The stator of an eight-pole servo motor is a stack 85 mm long, built from identical sheets; 510,000 sheets are needed a year. It carries alternating flux up to 167 Hz and a peak torque of 50.1 Nm. All sizes are from the motor's axis.

- Outside: an aluminium frame bored 160.00, fitted at 180 °C. The stack must still be gripped at 100 °C, without a key.
- Inside: a rotor of 102.4 diameter with 0.8 mm of running gap.
- Twelve coils, one on each tooth, each of 72 turns of 1.0 mm wire, laid by a nozzle 2 mm across.
- End insulators: one on each tooth, with a peg 1.9 radially by 3.4 across at radius 71.5.
- The sheets are joined by weld seams that must not stand out of the round.

At half a million a year this is a progressive-die part. I use 0.5 mm M400-50A, thin enough for 167 Hz; 170 sheets make the stack.

The outside is 160.25. At 100 °C aluminium outgrows steel by 0.15 mm on this diameter, so 0.10 mm of grip remains. At 180 °C the frame opens by 0.59 mm and the stack drops in. The bore is 104.

The teeth are parallel, 14 mm wide. Each coil side has 148 mm² of slot for 56.5 mm² of copper, a fill of 38 % that leaves room for insulation and the nozzle. The slot mouth is 3 mm. Behind the slots 8.2 mm of iron remains; it carries 0.58 of a tooth's flux, which needs 8.1 mm.

Six grooves of radius 1.5 take the weld seams. They lie behind teeth, where the iron is deepest. Twelve slots of 2 × 3.5 take the pegs.

The model, in build123d:

```python
"""Lamination."""

from math import cos, radians, sin
from build123d import *

STATOR_D = 160
STATOR_BORE = 104
SHEET_T = 0.5
SLOTS = 12
SHRINK_FIT = 0.25  # steel in aluminium: the frame takes the stack at 180 C; at 100 C 0.1 is left, which holds 1400 Nm and 17 kN
TOOTH_W, TOOTH_TIP, TOOTH_ROOT, SLOT_MOUTH, SLOT_R, SEAM_R, SEAMS = 14, 54, 69.5, 3, 0.5, 1.5, 6
PEG_R = 71.5
PEG_W = 2
PEG_L = 3.5
SLOT_PITCH = 360 / SLOTS
TOOTH_ANGLES = [(k + 0.5) * SLOT_PITCH for k in range(SLOTS)]


def beside(r, w):
    """The point r along a tooth and w beside its middle, toward the slot that lies about the X axis."""
    half = radians(SLOT_PITCH / 2)
    return r * cos(half) + w * sin(half), r * sin(half) - w * cos(half)


def over_slot(r):
    """Where the faces that lie r along two neighbouring teeth meet, in the middle of their slot."""
    return r / cos(radians(SLOT_PITCH / 2)), 0


def both_sides(side, middle):
    return [(x, -y) for x, y in side] + [middle] + side[::-1]


def slot_points():
    """One slot about the X axis, from its mouth round to its mouth."""
    half = radians(SLOT_PITCH / 2)
    lip = beside(TOOTH_TIP, (TOOTH_TIP * sin(half) - SLOT_MOUTH / 2) / cos(half))
    return both_sides([(STATOR_BORE / 2 - 2, SLOT_MOUTH / 2), lip, beside(TOOTH_TIP, TOOTH_W / 2), beside(TOOTH_ROOT, TOOTH_W / 2)], over_slot(TOOTH_ROOT))


def lamination_outline():
    with BuildSketch() as slot:
        Polygon(*slot_points(), align=None)
        fillet(slot.vertices().filter_by_position(Axis.X, STATOR_BORE / 2, STATOR_D), SLOT_R)
    with BuildSketch() as sketch:
        Circle((STATOR_D + SHRINK_FIT) / 2)
        Circle(STATOR_BORE / 2, mode=Mode.SUBTRACT)
        with PolarLocations(0, SLOTS):
            add(slot.sketch, mode=Mode.SUBTRACT)
        with PolarLocations(STATOR_D / 2, SEAMS, TOOTH_ANGLES[0]):  # grooves for the weld seams, and for the jigs that stack and shrink the stator
            Circle(SEAM_R, mode=Mode.SUBTRACT)
        with PolarLocations(PEG_R, SLOTS, TOOTH_ANGLES[0]):  # holes for the insulators' pegs
            SlotOverall(PEG_L, PEG_W, rotation=90, mode=Mode.SUBTRACT)
    return sketch.sketch


with BuildPart() as part:
    extrude(lamination_outline(), SHEET_T)

result = part.part
```
